Between the hot aluminium frame of an oven door, at about 160 °C, and its painted sheet cover lies a space 15 mm deep that needs insulation, 400 sets a year. Measured from the door's centre, the frame is 338 mm square with 10 mm corners, and a raised land 266 mm square fills the middle; the cover's flanges stand 342 mm apart inside. Two steel pivot feet, 64 mm wide, stand at top and bottom, from 136.3 to 148.3 mm out, and two ceramic spacers, 8 mm in diameter, stand on the vertical centreline at 164 mm above and below. The pad is laid in by hand before the cover goes on and carries no load.

One ring of ceramic fibre board fills the space and needs no fixing, because the cover traps it. Board 15 mm thick matches the depth, and a laser cuts the whole outline, notches included, in one pass.

The outside follows the frame at 338 mm square, which keeps it 2 mm inside the cover's flanges. The opening is 268 mm square, 1 mm clear of the land on each side, so the ring is 35 mm wide.

Notches 66 mm wide, reaching 149.3 mm from the centre, clear the pivot feet by 1 mm. The spacers sit in slots 8.3 mm wide that run out to the edge, so they can be slipped in from outside after the pad is down. Between notch and slot about 10 mm of board remains, which holds the ring in one piece while it is handled.

CAD program (CadQuery, mm):

```python
"""Door pad."""

import cadquery as cq

SKIN = 1
BREAK_SEAT = 8.3
FRAME = 338
FRAME_R = 10
POCKET_R = 10
LAND = 266
STEP_DEPTH = 15
COVER_SCREW = 164
YOKE_T = 10
YOKE_H = 322
PLAY = 0.2
BUSH_RIM_T = 1.5
BLOCK_FOOT = 64
BLOCK_Z = YOKE_H / 2 - YOKE_T - SKIN - PLAY - BUSH_RIM_T  # outer face of a block


def square(size, r, z0, z1):
    return (
        cq.Workplane("XY", origin=(0, 0, z0))
        .rect(size, size)
        .extrude(z1 - z0)
        .edges("|Z")
        .fillet(r)
    )


blocks = cq.Workplane("XY").rect(BLOCK_FOOT + 2, 2 * BLOCK_Z + 2).extrude(STEP_DEPTH)
slots = (
    cq.Workplane("XY")
    .pushPoints([(0, -FRAME / 2), (0, FRAME / 2)])
    .slot2D(FRAME - 2 * COVER_SCREW + BREAK_SEAT, BREAK_SEAT, 90)
    .extrude(STEP_DEPTH)
)

result = (
    square(FRAME, FRAME_R, 0, STEP_DEPTH)
    .cut(square(LAND + 2, POCKET_R, 0, STEP_DEPTH))
    .cut(blocks)
    .cut(slots)
)
```
